Two lead batteries stand side by side on a tray under a floor grinder, and this piece holds both of them down. Each battery weighs 14.5 kg and is 166 wide, 197 deep and 170 high, with a flat top and its terminals on the front. There is a 9 mm gap between them. One M8 bolt runs down through the middle of that gap to the tray.

A shelf lies 16 mm above the batteries, and the bolt's 5.3 mm head has to fit under it too. A frame round their feet stops them sliding. The machine is tipped back by 65 degrees for tool changes and gets knocked in transport, so allow for the whole weight of the batteries on this piece. Expect damp and some slurry. Yearly need: 120.

One bolt between two flat tops asks for a plain bar across both. I make it 200 mm long, so it reaches about 95 mm over each battery, and 40 mm wide, with a 9 mm hole in the middle for the M8 bolt.

If the batteries' full 284 N hung on the bar's ends, each half would see 142 N at 100 mm, or 14.2 N m. At the hole, 31 mm of width and 4 mm of thickness leave a section modulus of 83 mm³, so the stress is about 170 MPa. S235 takes that. With the bolt head the stack is 9.3 mm high, which leaves almost 7 mm under the shelf.

The bar is laser-cut and stays flat. Its corners have 8 mm radii so they don't dig into the battery cases, and zinc plating deals with the damp.

The part in CadQuery (millimetres):

```python
"""Battery clamp."""

import cadquery as cq

CLEAR = {3: 3.4, 4: 4.5, 5: 5.5, 6: 6.6, 8: 9, 10: 11, 12: 13.5}  # ISO 273 medium
TRAY_T = 4

result = (
    cq.Workplane("XY")
    .rect(200, 40)
    .extrude(TRAY_T)
    .edges("|Z")
    .fillet(8)
    .faces(">Z")
    .workplane()
    .hole(CLEAR[8])
)
```
